Under the heater of a dry bath hangs a shallow steel pan. I'd like you to fill it with something that keeps heat from going downwards.

Measured from its centre, the pan is 198 x 160 mm inside, with walls 16 mm high above its floor. Four ceramic spacers, 10 mm in diameter, stand at (±70, ±66) and hold the heater's clamping plate 14 mm above the floor. Screw heads, 2.4 mm high, hang from that plate. A round hatch in the middle lets wires and a thermal switch through; its edging is 62 mm across.

The heater runs at 150 °C. The part only lies there and carries nothing, but it must not burn, and it must not touch the screws. We build 1,000 units a year, one in each.

At 150 °C ordinary foam and wool felt are out. Glass-fibre needle felt doesn't burn, and a steel-rule die cuts it in one stroke.

Screw heads leave 14 - 2.4 = 11.6 mm above the pan's floor. I use 10 mm, which keeps 1.6 mm clear below them; thicker felt would insulate a little better but soon touch. With 0.04 W/mK over 0.027 m², a 100 K difference passes about 11 W.

The outline is 196 x 158 mm, 1 mm short of the pan's walls all round, so it drops in. Holes of 12 mm go over the spacers and keep it in place without glue. The 64 mm hole in the middle clears the hatch's edging.

CAD program (OpenSCAD, mm):

```openscad
// Insulation mat.

$fn = 96;

eps = 0.01;

pillars = [for (i = [-1, 1], j = [-1, 1]) [i * 70, j * 66]];
spacer_d = 10;
hatch_d = 56;
mat = [196, 158];
mat_t = 10;
mat_r = 3;
mat_hatch = hatch_d + 8;  // clears the hatch's edging, 62 across
mat_hole = spacer_d + 2;

difference() {
    linear_extrude(mat_t)
        offset(r = mat_r)
            square([mat.x - 2 * mat_r, mat.y - 2 * mat_r], center = true);

    translate([0, 0, -eps])
        cylinder(d = mat_hatch, h = mat_t + 2 * eps);

    for (p = pillars)
        translate([p.x, p.y, -eps])
            cylinder(d = mat_hole, h = mat_t + 2 * eps);
}
```
